Background: a drone's camera floats on four rubber dampers. This part sits on them and holds the motor that levels the camera in roll. 50,000 a year.

Datum: roll axis and the motor's mounting face; y forward, z up.
- Motor: 16.4 mm diameter, 5.4 mm long, facing forward, two M1.6 holes at x ±5. Its lead and plug must get up to the board.
- Dampers: 4 mm necks with 1.5 mm grooves at x ±14.1, y 2.5 and 21.2; their upper shoulders are at z 28.1.
- Circuit board: holes at x ±8, y 11.7, underside at z 33.5. Camera leads rise to it near the centreline, y 9 to 13.
- Below the dampers the part passes through a slot 22.4 mm wide.
- Body tabs and screws at x 12 and beyond, y 7 to 11.6, stand up to damper height and need a screwdriver from above.
- Two 2.6 mm pegs on the turning yoke, at x ±11.4, z -3.3, reach back to y 3.2 and must be stopped by this part after 40° of roll.
- Drop load: 16 N.

The motor sits 28 mm below the dampers, so the part becomes a plate with a column under it. PC-ABS, injection moulded, is stiff and tough enough for 16 N.

The plate is 1.5 mm thick, to suit the dampers' grooves. A notch in each side lets a screwdriver down to the body's tabs, and a 9 mm wide slot passes the camera's leads. Two posts 3.9 mm high carry the board.

The column is about 19 mm wide, which leaves over 1 mm a side in the slot, and 6.9 mm deep. Solid, it would sink and add weight, so a core hollows it from above to walls of about 1.2 mm. The motor's lead and plug come up through the same hollow. A slide forms the round seat from the front and leaves a back wall for the two screws, 1.3 mm thick at their height after draft.

The column's flanks are also the roll stops. At 9.6 mm from the axis, they meet the yoke's pegs after 40°, so no separate stop is needed.

The part in CadQuery (millimetres):

```python
"""Hanger. The origin is the drone's: the roll axis is at z 23, the motor's mounting face at y -64.3, and y points backward."""

import math
import cadquery as cq

SIDES = (1, -1)
WALL, THIN, DRAFT = 1.5, 1.2, 1.0  # shells, smaller mouldings, degrees
CHIN_Z = 44
SMALL_BOSS_D = 4
GIMBAL_Z = 23
ROLL_BACK_Y = -64.3
GIMBAL_MOTOR_R = 8.2
GIMBAL_MOTOR_L = 5.4
GIMBAL_SCREW_X = 5
DAMPERS = [(14.1, -85.5), (14.1, -66.8)]
DAMPER_H = 5.6
DAMPER_NECK = 4
MOUNT_SCREW = (14.3, -73.6)
HANGER_Z = CHIN_Z + WALL + DAMPER_H
HANGER_Y = (ROLL_BACK_Y - GIMBAL_MOTOR_L + 0.1, ROLL_BACK_Y + 1.6)
GIMBAL_BOARD_Z = 56.5
GIMBAL_BOARD_SCREWS = (8, -76)

top, tab = HANGER_Z + WALL, MOUNT_SCREW[1]


def slope(degrees):
    return math.tan(math.radians(degrees))


def both(half):
    """A symmetric plan from its right-hand corners."""
    return [*half, *((-x, y) for x, y in reversed(half))]


def paired(spots):
    return [(side * x, y) for x, y in spots for side in SIDES]


def column_body():
    """The column's front view, drafted from front to back."""
    front = (
        cq.Sketch()
        .polygon([(-9.45, GIMBAL_Z - 9.45), (9.45, GIMBAL_Z - 9.45), (9.85, top), (-9.85, top), (-9.45, GIMBAL_Z - 9.45)])
        .vertices("<Y")
        .fillet(9.3)
    )
    y0, y1 = HANGER_Y
    upper, lower = ((HANGER_Z + 0.5 - z) * slope(0.55) for z in (top, 10))
    side = (
        cq.Workplane("YZ")
        .polyline([(y0 + lower, 10), (y1 - lower, 10), (y1 - upper, top), (y0 + upper, top)])
        .close()
        .extrude(12, both=True)
    )
    return cq.Workplane("XZ", origin=(0, -55, 0)).placeSketch(front).extrude(20).intersect(side)


def column_hollow():
    """Cored from above, down to the roll motor's seat; the motor's lead and plug come up through it."""
    floor_z = GIMBAL_Z + 6
    width, depth = 17, HANGER_Y[1] - HANGER_Y[0] - 2 * THIN
    inset = (top - floor_z) * slope(0.6)
    floor = cq.Sketch().rect(width - 2 * inset, depth - 2 * inset).vertices().fillet(0.8 - inset)
    mouth = cq.Sketch().rect(width, depth).vertices().fillet(0.8)
    hollow = (
        cq.Workplane("XY", origin=(0, sum(HANGER_Y) / 2, floor_z))
        .placeSketch(floor, mouth.moved(cq.Location((0, 0, top - floor_z))))
        .loft(ruled=True)
    )
    motor_axis = cq.Workplane("XZ", origin=(0, -55, GIMBAL_Z))
    lead_way = cq.Workplane("XY", origin=(0, -65, GIMBAL_Z)).rect(7.2, 30).extrude(HANGER_Z - GIMBAL_Z)
    over_seat = motor_axis.circle(GIMBAL_MOTOR_R + THIN + 0.15).extrude(20).cut(lead_way)
    motor = cq.Workplane("XZ", origin=(0, -55, GIMBAL_Z)).circle(GIMBAL_MOTOR_R).extrude(20)
    return hollow.cut(over_seat).cut(motor)


# Plate with the damper holes and a window
window = (
    cq.Workplane("XY", origin=(0, -76.5, HANGER_Z))
    .rect(9, 9)
    .extrude(WALL)
    .edges("|Z")
    .fillet(2)
)
hanger = (
    cq.Workplane("XY", origin=(0, 0, HANGER_Z))
    .polyline(both([(17.2, -89), (17.2, tab - 3.2), (11.3, tab - 3.2), (11.3, tab + 3), (17.2, tab + 3), (17.2, HANGER_Y[1] - 0.8)]))
    .close()
    .extrude(WALL)
    .edges("|Z").edges("not(<Y or >Y)").fillet(1)
    .edges("|Z").edges("<Y").fillet(3)
    .edges("|Z").edges(">Y").fillet(2.5)
    .faces(">Z").workplane(origin=(0, 0, 0))
    .pushPoints(paired(DAMPERS))
    .hole(DAMPER_NECK)
    .cut(window)
)

hanger = hanger.union(column_body())

# Bosses for the gimbal board, cored for 1.7 tapping screws with a lead-in
hanger = (
    hanger.faces(">Z").workplane(origin=(0, 0, 0))
    .pushPoints(paired([GIMBAL_BOARD_SCREWS]))
    .circle(SMALL_BOSS_D / 2)
    .extrude(GIMBAL_BOARD_Z - top, taper=DRAFT)
    .faces(">Z").workplane(origin=(0, 0, 0))
    .pushPoints(paired([GIMBAL_BOARD_SCREWS]))
    .cskHole(0.8 * 1.7, 1.7 + 0.2, 90)
)

# Roll motor's seat and its screw holes
roll_seat = (
    cq.Workplane("ZX", origin=(0, ROLL_BACK_Y - 7, GIMBAL_Z))
    .circle(GIMBAL_MOTOR_R + 0.175)
    .extrude(7, taper=DRAFT)
)
roll_screws = (
    cq.Workplane("ZX", origin=(0, ROLL_BACK_Y - 1, GIMBAL_Z))
    .pushPoints([(0, side * GIMBAL_SCREW_X) for side in SIDES])
    .circle(0.9)
    .extrude(3)
)
hanger = hanger.cut(column_hollow()).cut(roll_seat).cut(roll_screws)

result = hanger
```
